- A fixed plate that connects a piston pump's turning barrel to the suction and delivery passages in its cover.
- Datum: the shaft axis, and a 4 mm timing pin 50 mm from it at 0 degrees. The pin stands 3.6 mm out of the cover. Angles run anticlockwise, seen from the barrel.
- Cover: galleries 9 mm wide on an 81 mm circle. Suction is centred at 85 degrees, delivery at -95, each 130 degrees between end centres.
- A 52 mm bearing cup stands 3 mm out of the cover, on the axis.
- Barrel: face 6 mm above the cover, sealing ring 68 to 94 mm. Nine ports, 8 mm wide, each spanning 27.3 degrees. It turns clockwise at 2,200 rpm.
- Delivery reaches 280 bar. No port may join both sides.
- One per pump, 1,000 a year.

The barrel rubs on this plate all its life, so it is through-hardening bearing steel: turned, its kidneys milled, then hardened, ground and lapped to 6 mm.

A 52.1 mm bore centres it on the bearing cup. A 4.2 mm slot, open at the rim, takes the timing pin.

Suction has one long kidney, for the least resistance. Delivery has three, as 280 bar would spread the rim beside a single long slot; two webs of 6 mm tie it.

A notch 2.5 mm wide and 1 mm deep leads into each side, so that pressure in a cylinder changes gradually. Between a notch and the next kidney 27.5 degrees stay closed, just more than a port's 27.3.

On the cover side, the plate is cut back 0.6 mm on both sides of a ring of 68 to 94 mm. Oil creeping under the plate then has little area to lift it by.

The part in OpenSCAD (millimetres):

```openscad
// Valve plate.

$fn = 192;
eps = 0.01;

JOINT = -180;
REAR_BEARING = [25, 52, 16.25, 15, 13];
PITCH_R = 40.5;
BARREL_FACE = -174;
LAND = [68, 94];
LAND_H = 0.6;
KIDNEY_W = 8;
GALLERIES = [[85, 130], [-95, 130]];
PIN_D = 4;
PLATE_D = 104;
PLATE_BORE = REAR_BEARING[1] + 0.1;
PLATE_T = BARREL_FACE - JOINT;
TIMING_R = 50;
PIN_SLOT = PIN_D + 0.2;
KIDNEYS = [GALLERIES[0], [-145, 30], [-95, 30], [-45, 30]];  // middle and arc: suction, then delivery
NOTCHES = [[159, 12], [-21, 12]];  // lead-ins for clockwise drive
NOTCH_W = 2.5;
NOTCH_H = 1;

function polar(r, angle) = [r * cos(angle), r * sin(angle)];

module arc_slot(middle, arc, width) {
    n = $fn / 2;
    start = middle - arc / 2;
    end = middle + arc / 2;
    polygon([
        for (i = [0:n]) polar(PITCH_R + width / 2, start + arc * i / n),
        for (i = [1:n - 1]) polar(PITCH_R, end) + polar(width / 2, end + 180 * i / n),
        for (i = [0:n]) polar(PITCH_R - width / 2, end - arc * i / n),
        for (i = [1:n - 1]) polar(PITCH_R, start) + polar(width / 2, start + 180 + 180 * i / n)
    ]);
}

module arc_slots(slots, width) {
    for (slot = slots)
        arc_slot(slot[0], slot[1], width);
}

module make_ring(inner, outer, height) {
    linear_extrude(height)
        difference() {
            circle(d = outer);
            circle(d = inner);
        }
}

module plate() {
    difference() {
        linear_extrude(PLATE_T)
            difference() {
                circle(d = PLATE_D);
                circle(d = PLATE_BORE);
                arc_slots(KIDNEYS, KIDNEY_W);
                hull()
                    for (x = [TIMING_R, TIMING_R + 6])
                        translate([x, 0])
                            circle(d = PIN_SLOT);
            }

        // a narrow land, so that oil under it can't lift it
        for (relief = [[PLATE_BORE - 1, LAND[0]], [LAND[1], PLATE_D + 1]])
            translate([0, 0, -eps])
                make_ring(relief[0], relief[1], LAND_H + eps);

        translate([0, 0, PLATE_T - NOTCH_H])
            linear_extrude(NOTCH_H + eps)
                arc_slots(NOTCHES, NOTCH_W);
    }
}

plate();
```
